This part closes the front of a grease-filled gear case and holds the housing of an axle bearing. We need 40 a year. Origin: the axle's centre, on the face that seats on the case ring. The motor axis lies at x = −84 mm.

- Case ring: outside radius 88 mm about the axle and 77 mm about the motor, joined by tangents; wall 12 mm.
- Sixteen M4 countersunk screws: seven at radius 83 about the axle and seven at radius 72 about the motor, every 30°; two at (−42, ±78.2).
- Two 4 mm dowels at (80.3, 21) and (−152.9, 21), standing 2 mm out of the ring. Their pitch may vary slightly.
- Bearing housing: 55.8 mm spigot at the origin, permanently fixed.
- Load from the bearing: 640 N radial.
- Room: a turning shaft 1.5 mm inside the seating face; a wheel 10 mm outside it.
- Grease must not leak out.

The job is a flat lid that carries a bearing, so I laser-cut it from 3 mm S235, which also welds to the bearing housing. The outline follows the ring, leaving no ledge.

The 56 mm hole gives the spigot 0.2 mm of play for welding. At 640 N the hole's edge sees only 640 / (56 × 3) = 4 MPa.

Screw holes are 4.5 mm, countersunk to 7.8 mm from outside, so the heads sit flush with the face and clear of the wheel.

The dowel seats are blind, 2.2 mm deep. They clear the 2 mm dowel ends and leave 0.8 mm of steel, so no grease gets out and the dowels can't escape. The near seat is round, 4.04 mm. The far one is a slot 6 mm long that points at the near one: it stops rotation but accepts a small error in pitch. Both are milled after the housing is welded in, because welding would move them.

The part in build123d (millimetres):

```python
"""Cover. z = 0 is its outer face; the face that seats on the case ring, the brief's datum, is at z = 3."""

import math
from build123d import *

PILOT_PLAY = 0.04  # of the dowels in their seats, on the diameter
M4_CLEAR = 4.5
M4_HEAD = 7.5  # DIN 965 countersunk head
HEAD_RIM = 0.15  # the land round a countersunk head
MODULE = 1.5
PINION_TEETH, GEAR_TEETH = 20, 92
CENTRES = MODULE * (PINION_TEETH + GEAR_TEETH) / 2
CASE_R, CASE_SMALL_R = 88, 77  # about the axle and about the motor
PLATE_T = 3
CASE_SLOPE = math.degrees(math.asin((CASE_R - CASE_SMALL_R) / CENTRES))
SCREW_INSET, SCREW_STEP = 5, 30
DOWEL_D = 4
DOWEL_OFFSET = 21
DOWEL_SINK = 2.2  # the seats are blind, which keeps the dowels in
DOWEL_SLOT_L = 6  # the far seat is a slot toward the near one, so that their pitch need not agree
BOSS_SPIGOT_D = 56


def polar(radius, angle, x=0):
    return (x + radius * math.cos(math.radians(angle)), radius * math.sin(math.radians(angle)))


SCREW_R, SCREW_SMALL_R = CASE_R - SCREW_INSET, CASE_SMALL_R - SCREW_INSET
STRAIGHT_Y = (SCREW_R + SCREW_SMALL_R) / 2 / math.cos(math.radians(CASE_SLOPE))
CASE_SCREWS = [  # place, and the way out from the case
    *[(polar(SCREW_R, a), a) for a in range(-90, 91, SCREW_STEP)],
    ((-CENTRES / 2, STRAIGHT_Y), 90 + CASE_SLOPE),
    *[(polar(SCREW_SMALL_R, a, -CENTRES), a) for a in range(90, 271, SCREW_STEP)],
    ((-CENTRES / 2, -STRAIGHT_Y), 270 - CASE_SLOPE),
]
CASE_HOLES = [place for place, _ in CASE_SCREWS]
DOWEL_HOLES = [(math.sqrt(SCREW_R**2 - DOWEL_OFFSET**2), DOWEL_OFFSET), (-CENTRES - math.sqrt(SCREW_SMALL_R**2 - DOWEL_OFFSET**2), DOWEL_OFFSET)]


def sink_d(head):
    return head + 2 * HEAD_RIM


def oval(axle_r, motor_r):
    """Two round ends, about the axle and about the motor, joined by their tangents."""
    touch = 90 + math.degrees(math.asin((axle_r - motor_r) / CENTRES))
    with BuildSketch() as outline:
        with BuildLine():
            ThreePointArc(polar(axle_r, -touch), (axle_r, 0), polar(axle_r, touch))
            Line(polar(axle_r, touch), polar(motor_r, touch, -CENTRES))
            ThreePointArc(polar(motor_r, touch, -CENTRES), (-CENTRES - motor_r, 0), polar(motor_r, -touch, -CENTRES))
            Line(polar(motor_r, -touch, -CENTRES), polar(axle_r, -touch))
        make_face()
    return outline.sketch


def dowel_seats():
    near, far = DOWEL_HOLES
    with BuildSketch() as seats:
        with Locations(near):
            Circle((DOWEL_D + PILOT_PLAY) / 2)
        with Locations(far):
            SlotOverall(DOWEL_SLOT_L, DOWEL_D + PILOT_PLAY)
    return seats.sketch


with BuildPart() as cover:
    extrude(oval(CASE_R, CASE_SMALL_R), amount=PLATE_T)
    Hole(BOSS_SPIGOT_D / 2)
    with Locations(*[Location((x, y, 0), (180, 0, 0)) for x, y in CASE_HOLES]):
        CounterSinkHole(M4_CLEAR / 2, sink_d(M4_HEAD) / 2, counter_sink_angle=90)
    extrude(Pos(0, 0, PLATE_T) * dowel_seats(), amount=DOWEL_SINK, dir=(0, 0, -1), mode=Mode.SUBTRACT)

result = cover.part
```
